This part joins a prosthetic hand's frame to its wrist joint. Datum: the wrist axis and the part's flat rear face.

- Rear face: a friction ring, 44 mm outside and 33 mm inside, rubs on it under 390 N.
- A hollow stud is fitted from behind: pilot 8.96 mm, flange 22 mm, four M2 threads on an 8.3 mm radius, at 45° to the plates. Wires pass through it.
- A 3 mm stop pin, 14 mm to one side of the axis, stands 2 mm out to the rear and takes the wrist's end stop.
- Two frame plates, 38 mm wide, begin 2.3 mm ahead of the datum. Their upper faces, which bear on this part, lie 8 mm below and 11.5 mm above the axis.
- Plate screws: M2, 4.8 mm ahead, 16.5 mm to each side. The lower plate also has 2.5 mm dowels at 12 mm, standing up 2 mm.
- Load: 2.8 N m of tilt, 2.7 N m of twist.
- Room: 50 mm diameter, 9 mm forward, less the motor drive. This stands upright, its axis crossing the wrist axis 16.5 mm ahead. Between the plates it is 24 mm across. Its flange, 31.6 mm across and 2 mm thick, lies on the upper plate and is cut flat 2.3 mm ahead. Its cap, 28.5 mm across, begins 20 mm above the wrist axis and comes as near.
- 1,000 a year.

The part has to hold two plates square to a rubbing face, so I make face and mountings in one piece. It is a turned slug of 7075, milled down to a 2 mm disc of 47 mm with four ears, then tumbled and anodised. Separate brackets would add joints between the dowels and the wrist axis.

The ears reach 7.5 mm forward and lie on the plates' upper faces. The lower pair is 4 mm thick, because it holds M2 threads and blind dowel holes 2.5 mm deep. Those two dowels alone place the frame. The upper pair is 3 mm thick and has 2.2 mm clearance holes, so it doesn't fight them.

Two millimetres of disc is a short seat for a stop pin that takes knocks. A pad beside one lower ear makes it 4 mm. The stud's screws are countersunk from the front, and a 9 mm bore takes its pilot.

CAD program (build123d, mm):

```python
"""Base.

z runs forward along the wrist axis, and the rear face lies at z = 22.5; x runs to the side, y up.
AXIS_Z, GEAR_PLATE_Z and SIDE_Z are heights in the hand: the wrist axis and the undersides of the lower and upper plate.
"""

import math
from build123d import *

AXIS_Z = 23.5
PRESS = 0.02                     # a ground pin is this much over its reamed hole
RUN = 0.04                       # a sliding shaft or pilot is this much under its hole
EDGE = 0.3                       # lead-in chamfer
CLEAR = {1.6: 1.7, 2: 2.2, 2.5: 2.7, 3: 3.2}
STOP_AT = 14
STOP_D = 3
PAD_W, PAD_TO = 7, 26.5          # on the base, lengthens the stop pin's seat
BASE_D, BASE_FROM, BASE_TO = 47, 22.5, 24.5
EAR_TO, EAR_IN, EAR_T, EAR_SCREW = 30, 13.5, 3, (27.3, 16.5)
FAR_EAR_IN, FAR_EAR_T, EAR_DOWEL_AT, EAR_DOWEL_D, EAR_DOWEL_HOLE = 9.5, 4, 12, 2.5, 2.5
STUD_PILOT, STUD_SCREW_AT, STUD_SCREW_ANGLES = 9, 8.3, (45, 135, 225, 315)
PLATE_T, GEAR_PLATE_T, HALF_W = 3, 4, 19
GEAR_PLATE_Z = 11.5
SIDE_Z = 32
GEAR_PLATE_TOP = GEAR_PLATE_Z + GEAR_PLATE_T
SIDE_TOP = SIDE_Z + PLATE_T


def polar(radius, angle, centre=(0, 0)):
    return centre[0] + radius * math.cos(math.radians(angle)), centre[1] + radius * math.sin(math.radians(angle))


EAR_SCREWS = [(EAR_SCREW[0], side * EAR_SCREW[1]) for side in (-1, 1)]
EAR_DOWELS = [(EAR_SCREW[0], side * EAR_DOWEL_AT) for side in (-1, 1)]


def half_section(*corners):
    """The half section of a turned piece from (diameter, z) or (diameter, z, chamfer)."""
    points, spots = [], [Vector(corner[0] / 2, 0, corner[1]) for corner in corners]
    for corner, before, spot, after in zip(corners, spots[-1:] + spots, spots, spots[1:] + spots[:1]):
        points += [spot + (other - spot).normalized() * corner[2] for other in (before, after)] if len(corner) == 3 else [spot]
    return Face(Wire.make_polygon(points))


def pin_hole(d, depth, chamfer=0.0):
    """A drilled hole that goes down from z = 0, with its point."""
    mouth = [(d + 2 * chamfer, 0), (d, -chamfer)] if chamfer else [(d, 0)]
    return Solid.revolve(half_section((0, 0), *mouth, (d, -depth), (0, -depth - 0.3 * d)), 360, Axis.Z)


def sunk_head(screw):
    return 2.24 * screw + 0.05


def countersunk(screw, depth):
    """The hole for an ISO 10642 screw, down from z = 0."""
    head, d = sunk_head(screw), CLEAR[screw]
    return Solid.revolve(half_section((0, 0), (head, 0), (d, (d - head) / 2), (d, -depth), (0, -depth)), 360, Axis.Z)


def through(d, thickness, chamfer=0.0):
    """A hole through a plate that stands on z = 0, with a lead-in on top."""
    mouth = [(d, thickness - chamfer), (d + 2 * chamfer, thickness)] if chamfer else [(d, thickness)]
    return Solid.revolve(half_section((0, 0), (d, 0), *mouth, (0, thickness)), 360, Axis.Z)


EARS = [(SIDE_TOP - AXIS_Z, EAR_T, EAR_IN, CLEAR[2]), (GEAR_PLATE_TOP - AXIS_Z, FAR_EAR_T, FAR_EAR_IN, 2)]

far = EARS[1][0]
with BuildPart() as piece:
    with BuildSketch(Plane.XY.offset(BASE_TO)):
        for level, thick, inner, _ in EARS:
            with Locations(*((side * (inner + HALF_W) / 2, level + thick / 2) for side in (-1, 1))):
                Rectangle(HALF_W - inner, thick)
        Circle(BASE_D / 2, mode=Mode.INTERSECT)
    extrude(amount=EAR_TO - BASE_TO)
    with Locations((FAR_EAR_IN, far, BASE_TO)):
        Box(HALF_W - FAR_EAR_IN, PAD_W / 2 - far, PAD_TO - BASE_TO, align=Align.MIN)
    revolve(half_section((STUD_PILOT, BASE_FROM, EDGE), (BASE_D, BASE_FROM, EDGE), (BASE_D, BASE_TO), (STUD_PILOT, BASE_TO)), Axis.Z)
    for level, thick, _, d in EARS:
        with Locations(*(Pos(y, level, x) * Rot(-90, 0, 0) for x, y in EAR_SCREWS)):
            add(through(d, thick), mode=Mode.SUBTRACT)
    with Locations(*(Pos(y, far, x) * Rot(90, 0, 0) for x, y in EAR_DOWELS)):
        add(pin_hole(EAR_DOWEL_D + RUN, EAR_DOWEL_HOLE, 0.2), mode=Mode.SUBTRACT)
    with Locations(*((*polar(STUD_SCREW_AT, angle), BASE_TO) for angle in STUD_SCREW_ANGLES)):
        add(countersunk(2, BASE_TO - BASE_FROM), mode=Mode.SUBTRACT)
    with Locations((STOP_AT, 0, BASE_FROM)):
        add(through(STOP_D - PRESS, PAD_TO - BASE_FROM, EDGE), mode=Mode.SUBTRACT)

result = piece.part
```
